Two toothed belts run side by side from one motor pulley, one to the front roller of a pool robot and one to the rear. Each is tightened by an idler that presses on its smooth back.

Requirements, measured inward from the plate that carries the idler's pin:

- fixed pin, 8 mm across, free from 1.6 to 36.6;
- belt 10 mm wide and 2.2 mm thick over its teeth, centred at 12.6 on some idlers and at 24.6 on the others; one piece has to serve both;
- the idler must also keep the belt in its row;
- the belt bends about 34° round it and runs at 11 m/min;
- 50 N on the pin when set, up to 130 N at full torque;
- runs in pool water without grease, in both directions;
- 8,000 pieces a year.

One piece for both rows means two lanes on one roller. I make it 30 mm across with three flanges, and each lane is 10.8 mm wide for the 10 mm belt. The flanges stand 2.2 mm high, as high as the belt is thick, so a belt can't climb over while it is under tension.

Acetal runs on a steel pin with water alone. Each belt lies about 6 mm off the idler's middle, so one half of the tapered bore rests on the pin: 130 N over 8 × 17.3 mm is about 1 MPa. The hub fills the pin's free length with 0.4 mm to spare.

The lanes lie 0.5 mm off the middle of the hub, so the idler fits only one way round: the end where the hub stands out 1 mm less goes to the plate. Turned about, its lanes are 1 mm too far from the plate, and a flange stands 0.45 mm in the path of the nearer belt or 0.75 mm in that of the farther one. So the hub's end on the plate's side has a notch across its face, 1 mm wide and 0.5 mm deep, which the core forms. The notch doesn't stop a wrong fit: whoever fits the idler has to look for it before the pin goes in.

The roller is injection moulded, with the mould parted along its axis to free the flanges. A core from each end hollows it out, leaving a rim and a middle web of about 2.4 mm. The bore tapers from 8.6 mm at the ends to 8.2 mm in the middle. That lets both cores draw.

The part in CadQuery (millimetres):

```python
"""Belt idler. It runs on a belt's back and guides it between flanges; it has a lane for either row.
Z runs along the pin toward the plate that carries it; z = 0 is the hub's inner end, 36.4 mm from that plate."""

import math
import cadquery as cq

DRAFT = 0.6
BLEND = 1.3
TRACK_X = 345
TRACK_W = 30
BUSH_T = 1
END_PLAY = 0.6
SPOOL_PIN_D = 8
SPOOL_PIN_L = 35
WASHER_T = 1.6
END_PLATE_X = TRACK_X + TRACK_W + 2 + BUSH_T + END_PLAY  # inner face of the plate that carries the pin
BELT_W = 10
IDLER_D = 30
IDLER_FLANGE_D = 34.4
PULLEY_X = TRACK_X + TRACK_W / 2
ROW_FLANGE = 1.5


def tan(degrees):
    return math.tan(math.radians(degrees))


SPOOL_L = SPOOL_PIN_L - 0.4
SPOOL_X = END_PLATE_X - WASHER_T - SPOOL_PIN_L + 0.2
IDLER_CORE = (SPOOL_PIN_D / 2 + 2.6, IDLER_D / 2 - 2.4)  # radii of its hollow

r, flange, (hub, hollow) = IDLER_D / 2, IDLER_FLANGE_D / 2, IDLER_CORE
mid, near, far = PULLEY_X - SPOOL_X, ROW_FLANGE / 2, ROW_FLANGE / 2 + BELT_W + 0.8
bore = (SPOOL_PIN_D + 0.6) / 2  # at both ends; it narrows toward the middle
waist = bore - SPOOL_L / 2 * tan(DRAFT)
half = [(r, near), (r, far), (flange, far + 0.3), (flange, far + 1.3), (hollow, far + 1.6), (hollow - 0.2, 1.2), (hub + 0.2, 1.2)]
side = [
    (bore, 0),
    (hub, 0),
    *[(u, mid - v) for u, v in half[::-1]],
    (flange, mid - near + 0.3),
    (flange, mid + near - 0.3),
    *[(u, mid + v) for u, v in half],
    (hub, SPOOL_L),
    (bore, SPOOL_L),
    (waist, SPOOL_L / 2),
]
profile = (
    cq.Sketch()
    .polygon([*side, side[0]])
    .vertices(cq.selectors.BoxSelector((hub, mid - 1.5, -1), (hollow, mid + 1.5, 1)))  # the hollows' floor corners
    .fillet(BLEND)
)

idler = (
    cq.Workplane("XZ")
    .placeSketch(profile)
    .revolve(360, (0, 0, 0), (0, 1, 0))
    # a notch, 0.5 deep, marks the end that goes to the plate
    .cut(cq.Workplane("XY", origin=(0, 0, SPOOL_L)).box(2 * hub + 1, 1, 1))
)

result = idler
```
